At the front of a robot's tubular forearm, five thin cables must be gripped so that they roll with the tube, up to ±150°. The tube's end face, our datum, is a ring of 76 mm inside and 100 mm outside diameter, with three M4 threads evenly spaced on an 88 mm circle. The wrist casting closes over it with a 100 mm bore that leaves 6 mm of depth in front of the face. The cables sit in a rubber grommet for a 2 mm edge and a 44 mm hole with flats 41 mm apart. There is no load beyond the cables' light pull, and the space is closed and dry. Each of the 300 robots built a year takes one.

With only 6 mm between the tube's end and the wrist, the grip has to be a thin flat disc. I cut it by laser from 2 mm DC01, tumble it and plate it with zinc. A button-head M4 adds 2.2 mm, so 1.8 mm stays free.

The diameter is 98 mm, which leaves 1 mm all round in the wrist's bore; the tube's own spigot does the centring there. Three 4.5 mm holes on the 88 mm circle put the screws in the middle of the tube's end ring. Three screws are enough for the pull of five light cables.

The central hole has two flats. They hold the grommet against the twist, so that it is the cable behind the plate that turns and not the rubber in its seat.

CAD program (FreeCAD, mm):

```python
"""Neck plate."""

import math
import FreeCAD as App
import Part
from FreeCAD import Vector

CLEAR = {3: 3.4, 4: 4.5, 5: 5.5, 6: 6.6, 8: 9, 10: 11, 12: 13.5, 14: 15.5}


def polar(radius, angle, centre=(0, 0)):
    return centre[0] + radius * math.cos(math.radians(angle)), centre[1] + radius * math.sin(math.radians(angle))


def ring(d, count, start=0, centre=(0, 0)):
    return [polar(d / 2, start + 360 * k / count, centre) for k in range(count)]


GROMMET_D = 44
GROMMET_FLATS = 41
NECK_PLATE = (98, 2)
NECK_PLATE_HOLES = ring(88, 3, 90)


def grommet_hole():
    """Its two flats keep a grommet from turning with the cables."""
    flats = Part.makeBox(GROMMET_FLATS, 2 * GROMMET_D, NECK_PLATE[1], Vector(-GROMMET_FLATS / 2, -GROMMET_D, 0))
    return Part.makeCylinder(GROMMET_D / 2, NECK_PLATE[1]).common(flats)


plate = Part.makeCylinder(NECK_PLATE[0] / 2, NECK_PLATE[1])
plate = plate.cut(grommet_hole())
for x, y in NECK_PLATE_HOLES:
    plate = plate.cut(Part.makeCylinder(CLEAR[4] / 2, NECK_PLATE[1], Vector(x, y, 0)))

result = plate.removeSplitter()
Part.show(result)
```
